In a toy drone, this shaft joins a plastic gear below to a plastic propeller adapter above. Heights are from its lower end.

- Gear: blind bore of 1.44 mm, gripping up to 2.9 mm.
- Two oil-filled bronze bushes, bore 1.50 mm, at 3.3 to 5.7 mm and 16.5 to 18.9 mm.
- Adapter: starts at 19.15 mm with a centring bore of 1.46 mm, then grips in a 1.24 mm bore over the last 3.1 mm. Its floor is at 25 mm.
- The gear goes on first. The shaft then passes up through both bushes, and its upper end must not scratch them.
- Torque is 5 mN m at about 5,200 rpm, and 14 mN m if the propeller is blocked. Neither hub may slip.
- Dry indoor and outdoor air, no maintenance.
- Yearly need: 400,000.

The two ends need grip and the middle needs a smooth, hard surface, so I treat them separately on one 25 mm length of wire.

The lower 2.9 mm is knurled to 1.5 mm; its crests sink 0.03 mm per side into the gear. The upper 3.2 mm is necked and measures 1.3 mm over its knurl, so it passes the 1.50 mm bushes freely and still bites in the adapter. Between them the journal is ground to 1.46 mm, which gives 0.04 mm of running clearance and centres the adapter.

The neck is the weakest section. Grooves 0.05 mm deep leave it a core of 1.2 mm. Blocked, its shear stress is 16 x 14 / (π x 1.2³) = 41 MPa, little for hardened steel.

Stainless 420 hardens for wear and resists damp. At this volume a header forms the neck and points, flat dies roll the knurls, and centreless grinding follows hardening.

CAD program (CadQuery, mm):

```python
"""Rotor shaft. Knurled on seat and neck, hardened, and ground between them."""

import cadquery as cq

SHAFT_R = 0.75
SHAFT_LENGTH = 25
JOURNAL_R, NECK_R, SEAT_LENGTH, NECK_LENGTH = 0.73, 0.65, 2.9, 3.2  # the knurled neck passes through the bushes without touching


def shaft_profile(journal):
    """From the gear's end up: its seat, the journal of that radius, and the neck for the adapter."""
    neck = SHAFT_LENGTH - NECK_LENGTH
    step = [(SHAFT_R, SEAT_LENGTH), (journal, SEAT_LENGTH)] if journal < SHAFT_R else []
    return [(0, 0), (SHAFT_R - 0.2, 0), (SHAFT_R, 0.2), *step, (journal, neck - 2 * (journal - NECK_R)), (NECK_R, neck), (NECK_R, SHAFT_LENGTH - 0.15), (NECK_R - 0.15, SHAFT_LENGTH), (0, SHAFT_LENGTH)]


result = (
    cq.Workplane("XZ")
    .polyline(shaft_profile(JOURNAL_R))
    .close()
    .revolve(360, (0, 0, 0), (0, 1, 0))
)
```
